Each retracting leg of a heavy drone hangs from a 2 mm aluminium deck by two upright tabs. This part lies under the deck and passes their sideways push into it. Datum: x outward from the craft's centre, y from the leg's middle plane, in mm.

- Tabs: 6 thick, at y = ±22, with milled ends at x = 139 and x = 155. They reach up to the deck's underside, where their corners are rounded by 1.
- Load: 6.5 kN along x in a hard landing, shared by both tabs.
- Screws from above hold the tabs up; they are not to carry the push.
- An M3 screw of another part passes at x = 153.7, at y = +8 on two legs and y = −8 on the other two. One part must serve all four.
- Room below the deck: 5.
- Damp air, up to 40 °C.
- 400 a year.

The push has to enter the thin deck over an area instead of at four small screws. I use a 6061 plate, 4 mm thick and 27 by 58, laser-cut. Below its rounded corner each tab then bears on 6 × 3 = 18 mm², so 3.25 kN makes 181 MPa, about two thirds of the yield strength.

The two slots are broached to 16.12 long, which leaves a tab only 0.12 of play along the load. Across it they are 6.4 wide, so the tabs enter easily. About 5.4 mm of metal stands beyond each slot's ends.

The plate is bonded to the deck. Some 1,160 mm² remain after the cut-outs, so the glue sees 5.6 MPa. Two 4 mm dowels at x = 141, y = ±13 back it up; their holes are reamed together with the deck's. There is a small window between them. Both M3 clearance holes are in every plate, so there is no left or right version.

The part in CadQuery (millimetres):

```python
"""Upper doubler. A screw of the battery tray passes it, on the one side or the other."""

import math
import cadquery as cq

CLEAR = {2: 2.4, 2.5: 2.9, 3: 3.4, 4: 4.5, 5: 5.5}
TRAY_SCREWS = (110, 108)
LEG_CORNERS = [(40, 1), (140, -1), (220, 1), (320, -1)]
LEG_OFFSET = 20
PIVOT_PRESS = 0.02
CHEEK_Y = 22
CHEEK_T = 6
TAB_TOP_FROM = 139
TAB_TO = 155
TAB_PLAY = 0.2
TAB_FIT = 0.12
DOUBLER_T, DOUBLER_HALF, DOUBLER_RIM, DOUBLER_DOWEL, DOUBLER_DOWEL_AT = 4, 29, 5.5, (4, 6), (141, 13)


def sin(degrees):
    return math.sin(math.radians(degrees))


def cos(degrees):
    return math.cos(math.radians(degrees))


def turned(point, degrees):
    return point[0] * cos(degrees) - point[1] * sin(degrees), point[0] * sin(degrees) + point[1] * cos(degrees)


def rounded_plate(x, long, wide, radius):
    return (
        cq.Workplane("XY")
        .box(long, wide, DOUBLER_T, centered=(True, True, False))
        .edges("|Z")
        .fillet(radius)
        .translate((x, 0, 0))
    )


def doubler_slots(start):
    """Middle and size of the two broached slots."""
    return [((start + TAB_TO) / 2, s * CHEEK_Y) for s in (1, -1)], (TAB_TO - start + TAB_FIT, CHEEK_T + 2 * TAB_PLAY)


def doubler_dowel_spots():
    return [(DOUBLER_DOWEL_AT[0], s * DOUBLER_DOWEL_AT[1]) for s in (1, -1)]


def doubler(start, window, screws):
    """Lies under a deck. window: its middle's x, long and wide."""
    spots, size = doubler_slots(start)
    slots = cq.Workplane("XY").pushPoints(spots).rect(*size).extrude(DOUBLER_T)
    dowels = (
        cq.Workplane("XY")
        .pushPoints(doubler_dowel_spots())
        .circle((DOUBLER_DOWEL[0] - PIVOT_PRESS) / 2)
        .extrude(DOUBLER_T)
    )
    screw_holes = cq.Workplane("XY").pushPoints(screws).circle(CLEAR[3] / 2).extrude(DOUBLER_T)
    return (
        rounded_plate((start + TAB_TO) / 2, TAB_TO - start + 2 * DOUBLER_RIM, 2 * DOUBLER_HALF, 4)
        .cut(slots)
        .cut(rounded_plate(*window, 4))
        .cut(dowels)
        .cut(screw_holes)
    )


x, y = turned(TRAY_SCREWS, -LEG_CORNERS[0][0])

result = doubler(TAB_TOP_FROM, (143.5, 11, 14), [(x, s * (y - LEG_OFFSET)) for s in (1, -1)])
```
